A toy crane turns all round on this base, which must hold its angle. From the slewing axis, with x along the boom, y left and z up from the deck's ring: the ring is 47 mm across, with a 6.25 mm hole through its 1.5 mm wall and two sprung ridges, 0.5 mm high, at radius 17.6 to 20.4; the deck around it lies at z −6. A housing and a cabin stand at z 8.5 over x −60 to 51.5, y −34 to 35; the housing's screw bosses end at z 20.5 above (−51, ±19) and (22, −23), the cabin's screws are at (19, 14) and (40, 14). All screws are 2.6 × 8 tapping screws with 4.9 mm heads. Four upright steel plates, 25 × 25 × 5, centre on x −43 under ribs of the housing that hold their tops, and a strut 7.2 mm wide swings on a 2.5 mm pin at x 43.5, z 13.5. The hook's 0.5 N hangs at x 292, and the strut brings about 10 N; 100,000 a year.

The hook's moment, 0.5 × 292 = 146 N mm, has to pass into the ring, so the base stands on a wide race, 37 to 40 mm across. Its underside has 36 sloped notches, 0.6 mm deep, in which the deck's ridges click every 10°.

A 6 mm spigot centres it. This ends 0.2 mm below the ring's wall, so a washer screwed against it stops lift-off and still leaves play.

The body is an ABS moulding, a shallow cup open below with 1.5 mm walls and a cross of ribs inside the race. Hollow posts rise to the housing's bosses and sink the screw heads. A frame 8 mm high keeps the steel plates in place.

Two lugs, 2.5 mm thick and 7.4 mm apart, straddle the strut. Their 2.45 mm holes grip the pin.

The part in FreeCAD (millimetres):

```python
"""Turret base. Here z counts from the ground: the top of the deck's ring, the brief's z 0, is at RING_TOP."""

import FreeCAD as App
import Part
from FreeCAD import Vector
from math import cos, radians, sin, tan

WALL, DRAFT, DEEP = 1.5, 1, 0.6  # DEEP: the draft of ribs, bosses and bores
PILOT = 2.1
CLEAR = 2.9
RING_TOP = 54.5
RACE_D = (37, 40)
RACE_PLAY = 0.2
RACE_NOTCHES = 36
BASE_Z = 55.5
BASE_TOP = 63
TURRET_SEAT = 75
FOOT = (43.5, 68)
TURRET_SCREWS, CABIN_SCREWS = [(-51, -19), (-51, 19), (22, -23)], [(19, 14), (40, 14)]
STRUT_PIN = (2.5, 12)
FOOT_HOLE = STRUT_PIN[0] - 0.05
WEIGHT_X, WEIGHT_SIDE, WEIGHT_T, WEIGHTS = -43, 25, 5, 4

# Corners of the base: centre, radius (negative for the hollow one), first and last angle of the outward normal
CORNERS = [
    (30, -28, 7, -90, 0),
    (39, -14, -2, 0, -90),
    (48, -7, 5, -90, 0),
    (48, 30.5, 5, 0, 90),
    (-46, 20.5, 15, 90, 180),
    (-46, -20, 15, 180, 270),
]


def cone(x, y, z, r, height, taper):
    """A round of radius r at z that narrows with the taper; a negative height goes down."""
    end = r - abs(height) * tan(radians(taper))
    return Part.makeCone(r, end, abs(height), Vector(x, y, z), Vector(0, 0, height))


def block(x, y, z, length, width, height, taper):
    """A centred rectangle at z that narrows with the taper; a negative height goes down."""
    a, b, h = length / 2, width / 2, abs(height)
    inset = h * tan(radians(taper))
    # A wedge narrows along y, so it is turned upright
    wedge = Part.makeWedge(-a, 0, -b, -b + inset, -a + inset, a, h, b, b - inset, a - inset)
    wedge.rotate(Vector(0, 0, 0), Vector(1, 0, 0), 90 if height > 0 else -90)
    wedge.translate(Vector(x, y, z))
    return wedge


def arch(x, z, r):
    """A round-topped cheek that stands on the base."""
    foot = r + (z - BASE_TOP) * tan(radians(DRAFT))
    left, right = Vector(x - r, -7, z), Vector(x + r, -7, z)
    left_foot, right_foot = Vector(x - foot, -7, BASE_TOP), Vector(x + foot, -7, BASE_TOP)
    outline = Part.Wire([
        Part.LineSegment(left_foot, left).toShape(),
        Part.Arc(left, Vector(x, -7, z + r), right).toShape(),
        Part.LineSegment(right, right_foot).toShape(),
        Part.LineSegment(right_foot, left_foot).toShape(),
    ])
    return Part.Face(outline).extrude(Vector(0, 14, 0))


def base_plan(z, inset):
    arcs = []
    for x, y, r, first, last in CORNERS:
        arcs.append([
            Vector(x + (r - inset) * cos(radians(a)), y + (r - inset) * sin(radians(a)), z)
            for a in (first, (first + last) / 2, last)
        ])
    edges = []
    for arc, following in zip(arcs, arcs[1:] + arcs[:1]):
        edges.append(Part.Arc(*arc).toShape())
        edges.append(Part.LineSegment(arc[2], following[0]).toShape())
    return Part.Wire(edges)


def base_block(inset, top):
    """The plan, drafted from BASE_Z up to top."""
    narrowing = (top - BASE_Z) * tan(radians(DRAFT))
    return Part.makeLoft([base_plan(BASE_Z, inset), base_plan(top, inset + narrowing)], True, True)


base = base_block(0, BASE_TOP)
base = base.makeFillet(0.6, [e for e in base.Edges if e.BoundBox.ZMin > BASE_TOP - 0.01])
bosses = [cone(x, y, TURRET_SEAT, 8.2 / 2, BASE_TOP - TURRET_SEAT, -DEEP) for x, y in TURRET_SCREWS]
core = base_block(WALL, BASE_TOP - WALL)
bores = [
    cone(x, y, TURRET_SEAT - WALL, 5.2 / 2, BASE_Z - TURRET_SEAT + WALL, -DEEP)
    for x, y in TURRET_SCREWS
]
body = base.multiFuse(bosses).cut(core).cut(bores)

# Counterweight's frame, notched race, ribs and spigot
room_x, room_y = WEIGHT_SIDE + 0.4, WEIGHTS * WEIGHT_T + 0.6
splay = 2 * 8 * tan(radians(DRAFT))
weight_room = block(WEIGHT_X, 0, BASE_TOP + 8, room_x + splay, room_y + splay, -8, DRAFT)
frame = block(WEIGHT_X, 0, BASE_TOP, room_x + 2 * WALL, room_y + 2 * WALL, 8, DRAFT).cut(weight_room)

ceiling = BASE_TOP - WALL
notch = block(sum(RACE_D) / 4, 0, RING_TOP, 5, 2.4, 0.6, 55)
notches = [
    notch.rotated(Vector(0, 0, 0), Vector(0, 0, 1), i * 360 / RACE_NOTCHES)
    for i in range(RACE_NOTCHES)
]
race = (
    cone(0, 0, ceiling, RACE_D[1] / 2, RING_TOP - ceiling, DEEP)
    .cut(cone(0, 0, ceiling, RACE_D[0] / 2, RING_TOP - ceiling, -DEEP))
    .cut(notches)
)

rib_x = block(0, 0, ceiling, 38, 1.2, BASE_TOP - 5 - ceiling, DEEP)
rib_y = block(0, 0, ceiling, 1.2, 38, BASE_TOP - 5 - ceiling, DEEP)

spigot_z = RING_TOP - WALL - RACE_PLAY
spigot = cone(0, 0, spigot_z, 6 / 2, ceiling - spigot_z, -DEEP)
pilot = cone(0, 0, RING_TOP - 3, PILOT / 2, ceiling - RING_TOP + 3, DEEP)

body = body.fuse(frame).fuse(race).fuse(rib_x).fuse(rib_y).fuse(spigot).cut(pilot)

# lugs for the strut
cheeks = block(42.5, -4.95, BASE_TOP, 25, 2.5, 80 - BASE_TOP, DRAFT).fuse(
    block(42.5, 4.95, BASE_TOP, 25, 2.5, 80 - BASE_TOP, DRAFT)
)
foot_hole = Part.makeCylinder(FOOT_HOLE / 2, 14, Vector(FOOT[0], -7, FOOT[1]), Vector(0, 1, 0))
lugs = arch(*FOOT, 4).common(cheeks).cut(foot_hole)

screws = [
    Part.makeCylinder(CLEAR / 2, TURRET_SEAT - ceiling, Vector(x, y, ceiling))
    for x, y in TURRET_SCREWS + CABIN_SCREWS
]

result = body.fuse(lugs).cut(screws).removeSplitter()
Part.show(result)
```
